A robot's camera head stands on a short mast behind the hull. Please design the upright between the clamp and the head.

Take the clamp's lower face as zero. The clamp is 32 mm high and bored for 42 mm. The head's turned foot rests on top of your part at 328 mm and has a spigot 16 mm long, which we will turn to your bore, as we will choose the plug at the lower end. A 4.5 mm cable comes up inside and leaves sideways, toward the robot's middle, through a rubber bush of 13 mm at 300 mm.

Assume a head of 2 kg with its centre 180 mm above the top, and shocks of ten times its weight from any side. Mass at this height is unwelcome. Rain, mud, 50 a year.

The clamp sets 42 mm outside, and the cable wants a hollow middle, so this is a length of stock tube: 6061-T6, sawn, with one drilled hole, then anodised. Nothing needs machining on the outside.

The wall is 2 mm. A shock of 196 N acts 476 mm above the clamp's upper face, which makes 93 N m. The tube's section modulus is 2,400 mm³, so the stress there is 39 N/mm². That is far below yield, and the wall stays thick enough to be clamped without denting.

The tube is 336 mm long. It starts 8 mm below the clamp, which leaves an end for the plug. The 13 mm hole goes through one wall only. Its upper edge is 21.5 mm below the top, clear of the 16 mm spigot, and the bending moment there is less than half of that at the clamp.

The model, in FreeCAD:

```python
"""Mast tube. z is from the floor: the clamp's lower face, the brief's zero, is at z = 278. The robot's middle lies toward +x."""

import FreeCAD as App
import Part
from FreeCAD import Vector

MAST_D = 42
MAST_FOOT = 270
MAST_TOP = 606
MAST_HOLE = 578

foot = Vector(0, 0, MAST_FOOT)
outside = Part.makeCylinder(MAST_D / 2, MAST_TOP - MAST_FOOT, foot)
bore = Part.makeCylinder((MAST_D - 4) / 2, MAST_TOP - MAST_FOOT, foot)
hole = Part.makeCylinder(13 / 2, MAST_D, Vector(0, 0, MAST_HOLE), Vector(1, 0, 0))

result = outside.cut(bore).cut(hole)
Part.show(result)
```
